A spring-damper stands on a lower suspension arm made of two tubes, with nothing between them to stand on. Bridge them.
- The tubes are steel, 20 mm outside. Seen from above they spread from the ball joint's axis, 28° either side of the arm's centre line.
- The damper's steel clevis sits on the centre line, 60 mm from that axis. Its foot is 40.4 mm across the arm and 28 along it, and is welded down.
- The clevis's two walls are 4 mm thick, at its outer edges. They bend up from the foot with an outside radius of 8 mm, so only the middle 24.4 mm of its width lies flat.
- The damper's spring pushes with 2.1 kN when the laden vehicle stands and 3.9 kN at full bump, where a rubber stop adds to it. It leans 27° from upright, along the arm.
- Stones and spray hit it. 800 a year.

A flat plate across the tops of both tubes is the simplest bridge: S235, 6 mm thick, laser-cut, then welded and coated with the arm. It runs from 44 to 76 mm from the ball joint, so the 28 mm clevis foot has 2 mm all along for its weld. The sides follow the tubes' 28° and reach 4 mm past their crests, which leaves a ledge to weld on.

The weak place is between the flat of the clevis's foot and the tube's crest, 19.7 mm apart at mid-depth. At full bump the upright part of the load is 3.5 kN, half on each side. On a section 32 x 4 mm that would give 400 MPa if the edges could tilt, and about 280 with the welds holding them. S235 yields at 235, and the damper's lean and rubber stop add to the stress. Standing loads are about half. So 4 mm would be too weak at full bump, by a fifth even before those are added. At 6 mm the 280 MPa comes down to about 125. The lean pushes 1.8 kN along the arm at the damper's eye, 27 mm above the plate's mid-thickness. That twists each side with 24 N m, which is 70 MPa of shear, and brings the whole to about 175 MPa. The load could then grow by a third before the plate yields, and that is left for the rubber stop. A bump test has to confirm it.

The damper's foot stands 2 mm higher than on a 4 mm plate. On the same damper the vehicle then rides about 2.5 mm higher, which the damper's designer is asked to allow for.

The model, in build123d:

```python
"""Saddle."""

import math
from functools import cache
from build123d import *

LEG_ANGLE = 28
SADDLE_T, SADDLE_FROM, SADDLE_TO = 6, 44, 76  # inboard of the ball joint; 4 thick would yield at full bump


def both_sides(half):
    """An outline that is symmetric about its upright axis, from its right half."""
    return half + [(-u, v) for u, v in reversed(half) if u]


def outline(points, radius=0, plane=Plane.XY):
    with BuildSketch(plane) as sketch:
        with BuildLine():
            Polyline(*points, close=True)
        make_face()
        if radius:
            fillet(sketch.vertices(), radius)
    return sketch.sketch


@cache
def make_saddle():
    """Bridges the lower legs and carries the damper's clevis."""
    half = lambda y: y * math.tan(math.radians(LEG_ANGLE)) + 4
    with BuildPart() as saddle:
        extrude(outline(both_sides([(half(SADDLE_FROM), SADDLE_FROM), (half(SADDLE_TO), SADDLE_TO)]), 2), amount=SADDLE_T, dir=(0, 0, 1))
    return saddle.part


result = make_saddle()
```
